An exoskeleton's battery pack slides down into a shoe on the backpack and plugs itself in. The pack's case is a tube closed at the top; this part closes the bottom. Heights are from the case's lower rim.

- Case: 39 by 57 mm inside, with 2.5 mm walls.
- Cells: a 1.12 kg block, 37 by 55 mm, whose lower end stands 20 mm up. It must rest on this part.
- Plug: 16 by 8 mm and 8 mm high, central, its long side along the case's long side. Its mating face is 8 mm below the rim. Two stiff leads rise from it and need room to bend.
- Shoe: a recess 8 mm deep, 39.3 by 57.3 mm, with one corner cut off 9 by 9 mm.
- A pack offered the wrong way round must stop before the plugs meet.
- The case must come off for repair.
- Daily plugging, indoors. 80 a year.

Three jobs meet here: carry the cells, hold the plug and key the pack. I print it in PA12 as one piece, because the key and the plug's seat then can't shift against each other.

The foot stands 8 mm below the rim, 38.8 by 56.8 mm, with the same 9 mm corner cut off as the recess and 0.25 mm of play all round. Turned round, its full corner lands on the recess's filled one. The plug is glued flush in an 8.1 by 16.1 mm opening, so it can't meet its socket before the foot enters the recess.

Above the rim, two blocks 10.4 mm thick rise 20 mm at the ends of the long side and carry the outer cells. The 36 mm between them is open, which gives the leads room to curve.

Two self-tapping screws pass through one broad wall of the case, one into each block, in 2.3 mm pilot holes 9 mm above the rim. Taking them out frees the case.

The model, in build123d:

```python
"""Battery cap."""

import cmath
import math
from build123d import *

BATTERY = (44, 62, 300)
BATTERY_WALL = 2.5
CAP_DEEP = 20
CAP_FOOT = 8
XT = (16, 8, 8)
KEY_CORNER = 9
X = Vector(1, 0, 0)
Z = Vector(0, 0, 1)
UNDER = (Align.CENTER, Align.CENTER, Align.MAX)
CUT = Mode.SUBTRACT


def track(corners, closed=False):
    """Lines and arcs through corners (x, y) or (x, y, radius)."""
    points, count, bends = [complex(*c[:2]) for c in corners], len(corners), []
    for k, (corner, p) in enumerate(zip(corners, points)):
        if len(corner) < 3 or not closed and k in (0, count - 1):
            bends.append((p, p, []))
            continue
        before, after = (v / abs(v) for v in (p - points[k - 1], points[(k + 1) % count] - p))
        angle = cmath.phase(after / before)
        back = corner[2] * math.tan(abs(angle) / 2)
        bends.append((p - before * back, p + after * back, [(p - before * back, before, corner[2] * abs(angle), math.copysign(1 / corner[2], angle))]))
    stretches = []
    for (_, start, arc), (end, _, _) in zip(bends, bends[1:] + bends[:closed]):
        stretches += arc + ([(start, (end - start) / abs(end - start), abs(end - start), 0)] if abs(end - start) > 1e-6 else [])
    return stretches


def along(stretch, s, side=0):
    """The point s along a stretch and so far to its left."""
    start, heading, _, curve = stretch
    turn = cmath.exp(1j * curve * s)
    p = start + heading * ((turn - 1) / (1j * curve) if curve else s) + 1j * heading * turn * side
    return p.real, p.imag


def curves(stretches, side=0):
    return [Edge.make_three_point_arc(*(along(s, s[2] * f, side) for f in (0, 0.5, 1))) if s[3] else Edge.make_line(along(s, 0, side), along(s, s[2], side)) for s in stretches]


def facing_up(rim):
    face = Face(Wire(rim))
    return face if face.normal_at().Z > 0 else -face


def outline(corners):
    return facing_up(curves(track(corners, closed=True)))


def rect(x0, x1, y0, y1, *radius):
    return outline([(x0, y0, *radius), (x1, y0, *radius), (x1, y1, *radius), (x0, y1, *radius)])


def centred(w, h, *radius):
    return rect(-w / 2, w / 2, -h / 2, h / 2, *radius)


def slab(face, low, high, plane=Plane.XY, mode=Mode.ADD):
    extrude(plane.offset(low) * face, amount=abs(high - low), dir=plane.z_dir * math.copysign(1, high - low), mode=mode)


def spot(point, way=Z):
    """A place on a face, its z pointing out of the face."""
    return Plane(point, z_dir=way).location


def drill(spots, d, depth):
    with Locations(*spots):
        Cylinder(d / 2, depth, align=UNDER, mode=CUT)


BATTERY_SCREWS = [spot((BATTERY[0] / 2, y, 9), X) for y in (-22, 22)]


def battery_plan(inset):
    return centred(BATTERY[0] - 2 * inset, BATTERY[1] - 2 * inset, max(4 - inset, 1))


def keyed_plan(inset):
    """A pack's foot and its seat in the shoe: turned round, it stops on the cut corner before the plugs meet."""
    x, y, r = BATTERY[0] / 2 - inset, BATTERY[1] / 2 - inset, 4 - inset
    return outline([(-x, -y, r), (x, -y, r), (x, y, r), (KEY_CORNER - x, y, r), (-x, y - KEY_CORNER, r)])


with BuildPart() as cap:
    slab(keyed_plan(BATTERY_WALL + 0.1), -CAP_FOOT, 0)
    slab(battery_plan(BATTERY_WALL + 0.1), 0, CAP_DEEP)
    slab(centred(BATTERY[0], 36), 0, CAP_DEEP, mode=CUT)
    slab(centred(XT[1] + 0.1, XT[0] + 0.1), -CAP_FOOT, 0, mode=CUT)
    drill(BATTERY_SCREWS, 2.3, 12)

result = cap.part
```
